A carriage on a floor track needs a block under its deck that meets a hydraulic buffer at either end of travel, should a limit switch fail.

Datum: the deck's underside, directly above the buffers' axis, midway between the contact faces.

- Contact faces at 75 mm to each side along the track.
- Buffer axis 83 mm below the deck; buffer head 35 mm in diameter, to be covered fully.
- Force up to 20 kN from either end.
- At the bed's joints, steel passes 110 mm below the deck.
- A beam stands 50 mm to one side of the axis, a cable chain 61 mm to the other.
- The deck is 20 mm steel, open from above.
- It must not creep after repeated hits.
- One per machine, 20 a year.

The head's lower edge lies 100.5 mm below the deck and the obstacle at 110, so the block is 105 mm deep. It is 50 mm wide, which covers the 35 mm head and clears beam and chain. The contact faces make it 150 mm long.

That is a plain block, sawn from S235 flat bar. At the deck, 20 kN × 83 mm = 1.66 kN m stresses it below 10 MPa.

Three M12 threads, 24 mm deep and 55 mm apart, hold it from above. If it tips about one end, the farthest screw takes about 9 kN.

Two 12 mm dowel holes between the threads, reamed together with the deck, stop it from creeping. The dowels share the 20 kN at about 90 MPa in shear. Their holes are 12.5 mm deep and blind, so the dowels can't drop through.

The part in CadQuery (millimetres):

```python
"""Striker."""

import cadquery as cq


def grid(xs, ys):
    return [(x, y) for x in xs for y in ys]


def row(count, pitch):
    """Evenly spaced places, centred on 0."""
    return [(k - (count - 1) / 2) * pitch for k in range(count)]


STRIKER = (50, 150, 105)
STRIKER_HOLES = grid([0], row(3, 55))
STRIKER_THREAD = 24
STRIKER_DOWELS = grid([0], row(2, 55))
DOWEL = (12, 24)
DOWEL_DEPTH = 12.5

result = (
    cq.Workplane("XY")
    .rect(STRIKER[0], STRIKER[1])
    .extrude(-STRIKER[2])
    .pushPoints(STRIKER_HOLES)
    .hole(2 * 6, STRIKER_THREAD)
    .pushPoints(STRIKER_DOWELS)
    .hole(DOWEL[0], DOWEL_DEPTH)
)
```
